- Closes the open end of a landing skid, so that the cut carbon edge neither splinters, scratches a floor nor fills with soil.
- The skid is a tube 10 mm outside and 8 mm inside. From its end, 10.7 mm of bare tube is free before a foam sleeve of 19 mm diameter begins.
- The sleeve carries the craft. The cap must stay clear of flat ground, but will hit stones and kerbs.
- Sun, wet grass, 0 to 40 °C.
- Fitted by the kit's buyer, without tools or glue.
- 16,000 a year.

A part that is knocked about outdoors and held by its own grip suits EPDM rubber, which stands sun and damp. It is compression moulded, and a plain core forms the bore.

The bore is 9.7 mm, so the rubber stretches by 0.3 mm over the tube and holds by friction. It is 10.5 mm deep, which uses nearly all of the free 10.7 mm for grip. At the mouth it opens by 0.8 mm in diameter over the first 0.6 mm, to start the cap on the tube.

The wall is about 1.4 mm, and the end, which takes the knocks, is 2 mm. At 12.5 mm across, the cap stays 3.2 mm above flat ground when the 19 mm sleeve rests on it. The outside narrows slightly toward the closed end, for release from the mould, and that edge is rounded to 0.8 mm.

The model, in build123d:

```python
"""Skid cap."""

from build123d import *

SKID_D = 10
CAP_D, CAP_END, CAP_L = 12.5, 2, 12.5
SOFT_BORE = SKID_D - 0.3  # sleeves and caps are stretched over the tube


def outline(points, radius=0):
    """A polygon with rounded corners."""
    area = sum(a[0] * b[1] - b[0] * a[1] for a, b in zip(points, [*points[1:], points[0]]))
    with BuildSketch() as shape:
        Polygon(*(points if area > 0 else points[::-1]), align=None)
        if radius:
            fillet(shape.vertices(), radius)
    return shape.sketch


def turned(points, axis=Axis.Z):
    """A solid of revolution from (radius, height) points."""
    with BuildPart() as solid:
        with BuildSketch(Plane.XZ if axis == Axis.Z else Plane.XY):
            add(outline([p[::-1] for p in points] if axis == Axis.X else points))
        revolve(axis=axis)
    return solid.part


r, bore = CAP_D / 2, SOFT_BORE / 2
with BuildPart() as cap:
    add(turned([(0, 0), (r - 0.15, 0), (r, CAP_L), (bore + 0.4, CAP_L), (bore, CAP_L - 0.6), (bore, CAP_END), (0, CAP_END)]))
    fillet(cap.faces().sort_by(Axis.Z)[0].edges(), 0.8)

result = cap.part
```
